A cart's steering runs through a bellcrank on an upright pivot, and this is the bellcrank's hub. Taking the upper face of the pivot fork's lower plate as zero, a 6 mm lever for the tie rods sits from 7.6 to 13.6 mm and a 6 mm lever for the drag link from 141.3 to 147.3; both are welded on and cut to suit the hub. The hub turns on an 18 mm ground sleeve, 154.4 mm long, in two bronze bushes that are 22 mm outside and go in 15 mm deep, with flanges 27 mm across and 2 mm thick; a 22 H7 seat closes their bores to 18 H7. The drag link pushes with up to 1,100 N at 102 mm radius, road spray reaches the pivot, and 1,500 are needed a year.

The length follows from the stack: 154.4 mm of sleeve, less two 2 mm flanges and 0.4 mm of end play, leaves 150 mm.

I choose thick S355 tube, 28 mm outside and, once finished, 22 mm inside. It is bought as 28 × 3.5 mm, with a 21 mm bore, which leaves metal for the reamer. The outside just backs the 27 mm bush flanges all round. The hub carries 1,100 N × 102 mm = 112 N m in torsion from one lever to the other, which is 42 MPa at its surface. The wall also has to take two weld seams.

Those welds lie within 15 mm of the ends, right over the bush seats, and will pull the bore out of round. So the tube is faced to length first, welded to its levers, and only then core-drilled to 21.7 mm and reamed right through to 22 H7. One pass makes both seats coaxial. A 0.5 mm chamfer at each mouth starts the bushes. The bore is masked when the bellcrank is coated.

The model, in CadQuery:

```python
"""Crank tube, upright along z. Its middle is the origin, 77.3 mm above the upper face of the fork's lower plate."""

import cadquery as cq

PIVOT_D = 28
CRANK_L = 150
BUSH_D = 22


def pivot_tube(length):
    """Reamed through, once it is welded in, for a flanged bush at each end."""
    return (
        cq.Workplane("XY")
        .circle(PIVOT_D / 2)
        .circle(BUSH_D / 2)
        .extrude(length / 2, both=True)
        .edges("%CIRCLE")
        .edges(cq.selectors.RadiusNthSelector(0))
        .chamfer(0.5)
    )


result = pivot_tube(CRANK_L)
```
